- A drone's battery plugs into a socket near the rear end of a 2 mm laminate plate. This part stiffens that overhang and carries the socket.
- Datum: underside of the plate, on the centreline, level with the foremost screws. Distances run rearward and down.
- M3 screws from the plate above: at 0 and 50 mm back, 50 mm either side.
- M3 screws from a lower plate, whose top is 20 mm down: at 0 back, 50 mm either side.
- M3 screws from the belly skin, whose inside is 42 mm down: at 14 and 50 mm back, 50 mm either side.
- Socket: centred 60 mm back, body 14 x 30 mm (long side across). Its flange, 2 mm down, has M3 threads 20 mm either side.
- Load: 60 N push or pull on the plug.
- Within 25 mm of the centreline, leads cross 17.9 mm down. A circuit board 35 mm down reaches 45 mm either side. It hangs from the plate on four 5.5 mm hexagon standoffs, 42 and 67 mm back, 37 mm either side.
- Two M3 button heads, 5.7 mm across, stand under the plate 77 mm back, 8 mm either side.
- 120 a year.

Ten screw points at three heights, all tied to one socket, would take several machined brackets. At 120 a year I print one piece in PA12, with a seat for a brass insert at each point.

Two rails, 2 mm thick, run back in line with the screws. They are 20 mm deep as far as the second screws, with a 6 mm flange below, and then taper to 16 mm. With 60 N at 60 mm, each rail carries 1.8 N m, or about 13.5 MPa without counting the flange.

Two cross webs, 1.6 x 16 mm, stand ahead of and behind the socket and stay above the leads. Even with the load at mid-span they see at most 12 MPa. A 2 mm pad between them fills the space above the flange, with a 15.4 x 31.4 mm window for the connector.

The 8 mm posts down to the belly are hollow, and the rear pair passes the board's edges with 1 mm to spare.

The part in build123d (millimetres):

```python
"""Tail frame. Leads the push and pull on the battery plug through two cross webs and the rails into the upper and lower plates.
The brief's datum is at x = -52, y = 0, z = 10; rearward is -x, and z points up."""

from build123d import *

SIDES = [-1, 1]
M3_CLEAR = 3.4
INSERT_D, INSERT_L, INSERT_BOSS = 4, 4, 8
SPAR_H = 20
SHELL_WALL = 0.9
PLATE_T = 2
PLATE_GAP = SPAR_H
BELLY_POST_L = 20
PLUG_WINDOW = (15.4, 31.4, 2)
RAIL_Y = 50
RAIL_T = 2
RAIL_FLANGE = (6, 1.6)
RAIL_ROOT_X = 52
RAIL_FOOT_X = 66
TAIL_WEB_X, TAIL_WEB, TAIL_PAD = (-102, -124), (1.6, 16), (50, 2)  # two cross webs and a pad between them carry the battery socket
QS8_X = -112
QS8_SCREW_Y = 20
PLATE_TOP, PLATE_UNDER = PLATE_GAP / 2 + PLATE_T, PLATE_GAP / 2
BELLY_Z = -PLATE_TOP - BELLY_POST_L - SHELL_WALL
BELLY_FLOOR = BELLY_Z + SHELL_WALL
TAIL_ROOTS, TAIL_FEET, TAIL_LEGS = [[(x, j * RAIL_Y) for j in SIDES] for x in (-RAIL_ROOT_X, -RAIL_FOOT_X, TAIL_WEB_X[0])]
TAIL_FIXINGS = TAIL_ROOTS + TAIL_LEGS, TAIL_ROOTS, TAIL_FEET + TAIL_LEGS
QS8_SCREWS = [(QS8_X, j * QS8_SCREW_Y) for j in SIDES]
UP, DOWN = (Align.CENTER, Align.CENTER, Align.MIN), (Align.CENTER, Align.CENTER, Align.MAX)


def rounded(corners):
    """A polygon of (x, y, radius) corners."""
    with BuildSketch(mode=Mode.PRIVATE) as shape:
        area = sum(a[0] * b[1] - a[1] * b[0] for a, b in zip(corners, corners[1:] + corners[:1]))
        Polygon(*[c[:2] for c in (corners if area > 0 else corners[::-1])], align=None)
        for x, y, radius in corners:
            if radius:
                fillet(shape.vertices().sort_by_distance((x, y, 0))[0], radius)
    return shape.sketch


def drill(places, diameter, z0, z1):
    """Takes upright holes from z0 to z1 out of the part that is being built."""
    with Locations(*[(x, y, min(z0, z1)) for x, y in places]):
        Cylinder(diameter / 2, abs(z1 - z0), align=UP, mode=Mode.SUBTRACT)


def holes(places, diameter):
    """Circles, to be taken out of a sketch."""
    return Sketch([Pos(x, y) * Face(Wire.make_circle(diameter / 2)) for x, y in places])


def frame_rails(fixings, knee_x, tip):
    """The two rails, with their posts. They are as deep as the gap between the plates out to the knee, and end at tip (x, depth)."""
    (upper, roots, belly), (tip_x, tip_h), (flange_w, flange_t) = fixings, tip, RAIL_FLANGE
    root_x = roots[0][0]
    web = rounded([(root_x, PLATE_UNDER, 0), (root_x, -PLATE_UNDER, 0), (knee_x, -PLATE_UNDER, 0), (tip_x, PLATE_UNDER - tip_h, 0), (tip_x, PLATE_UNDER, 0)])
    with BuildPart(mode=Mode.PRIVATE) as rails:
        for j in SIDES:
            extrude(Plane.XZ.offset(j * RAIL_Y) * web, amount=RAIL_T / 2, both=True)
        with Locations(*[((root_x + knee_x) / 2, j * RAIL_Y, -PLATE_UNDER) for j in SIDES]):
            Box(abs(knee_x - root_x), flange_w, flange_t, align=UP)
        with Locations(*upper):
            Cylinder(INSERT_BOSS / 2, PLATE_GAP)
        with Locations(*[(x, y, BELLY_FLOOR) for x, y in belly if abs(y) == RAIL_Y]):
            Cylinder(INSERT_BOSS / 2, flange_t - PLATE_UNDER - BELLY_FLOOR, align=UP)
    return rails.part


def frame_holes(fixings):
    """The posts are hollow, with a seat for an insert toward the upper plate, the lower plate or the belly."""
    upper, _, belly = fixings
    drill(upper, M3_CLEAR, BELLY_FLOOR, PLATE_UNDER)
    drill(belly, M3_CLEAR, BELLY_FLOOR, -PLATE_UNDER)
    for places, z, way in zip(fixings, (PLATE_UNDER, -PLATE_UNDER, BELLY_FLOOR), (-1, 1, 1)):
        drill(places, INSERT_D, z, z + way * INSERT_L)


(front, rear), (web_t, web_h), (pad_w, pad_t) = TAIL_WEB_X, TAIL_WEB, TAIL_PAD
rails = frame_rails(TAIL_FIXINGS, front, (rear - web_t / 2, web_h))
with BuildPart() as frame:
    add(rails)
    with Locations(*[(x, 0, PLATE_UNDER) for x in TAIL_WEB_X]):
        Box(web_t, 2 * RAIL_Y, web_h, align=DOWN)
    with BuildSketch(Plane.XY.offset(PLATE_UNDER)):
        with Locations(((front + rear) / 2, 0)):
            Rectangle(front - rear, pad_w)
        with Locations((QS8_X, 0)):
            RectangleRounded(*PLUG_WINDOW, mode=Mode.SUBTRACT)
        add(holes(QS8_SCREWS, M3_CLEAR), mode=Mode.SUBTRACT)
    extrude(amount=-pad_t)
    frame_holes(TAIL_FIXINGS)

result = frame.part
```
